60,000 a year, two for each robot: the contact surface through which a home robot charges when it backs into its dock.

Datum: top of the screw boss inside the belly, on its axis; y toward the tail, z up, floor at z -20.5. The boss is cored for a 2 mm screw. A plastic wall backs the contact at y 3.8 near the boss and y 3.5 at its foot, z -15.7. The belly's slot leaves 0.8 mm behind this wall.

The dock's spring pin has a 2.6 mm tip, arrives at z -10.7 and presses with 0.6 N. It carries 1.5 A. The robot may stand up to 10 mm off to either side. The other pole's contact is 28 mm away on centres, and no pin may ever bridge the two. A lead is soldered on beforehand. Floors get mopped.

Width is the main question. The pin wanders by 10 mm either way and is 2.6 mm across, which asks for 22.6 mm. The pad is 23 mm wide. That leaves 5 mm to the other pole, more than a pin can bridge.

It is an angle stamped from 0.5 mm brass strip, which conducts and solders well and passes the 0.8 mm slot. Gold on nickel keeps the surface clean on damp floors.

The upright leg drops through the slot and lies before the plastic wall. At the pin's height it stands 0.2 mm off the wall and takes the 0.6 N itself: over 11 mm of free length it bends by about 0.01 mm. The wall stops it only under harder knocks. It ends at z -14.7, 4 mm below the pin and 1 mm above the wall's foot, so floor strips meet the plastic first. Its lower corners are rounded by 1 mm.

The flat leg is 8.5 mm long. It has a 2.3 mm hole for the one screw and room beside it for the lead.

CAD program (CadQuery, mm):

```python
"""Charging pad. An angle of strip that drops through the belly behind the plastic wall. Its origin is under its screw hole; its lead is soldered to the flange beforehand."""

import cadquery as cq

CLEAR_D = 2.3
PAD_PITCH, PAD_W, PAD_T, PAD_Y, PAD_Z, PAD_FLANGE, PAD_CORNER = 28.0, 23.0, 0.5, 50.0, (5.8, 20.5), 8.0, 1.0  # two pads meet the dock's pins up to 10 off centre; PAD_Y is from the robot's centre, PAD_Z from the floor
PADS = (PAD_PITCH / 2, -PAD_PITCH / 2)
PAD_SCREWS = [(x, PAD_Y - 3.8) for x in PADS]

t, reach, drop = PAD_T, PAD_Y - PAD_SCREWS[0][1], PAD_Z[1] - PAD_Z[0]
strip = (
    cq.Workplane("YZ")
    .moveTo(reach - PAD_FLANGE, 0)
    .lineTo(reach - PAD_FLANGE, t)
    .lineTo(reach - t, t)
    .tangentArcPoint((reach + t, -t), relative=False)
    .lineTo(reach + t, -drop)
    .lineTo(reach, -drop)
    .lineTo(reach, -t)
    .tangentArcPoint((reach - t, 0), relative=False)
    .close()
    .extrude(PAD_W / 2, both=True)
    .edges("(|Y and <Z) or (|Z and <Y)")
    .fillet(PAD_CORNER)
    .cut(cq.Workplane("XY").circle(CLEAR_D / 2).extrude(t))
)

result = strip
```
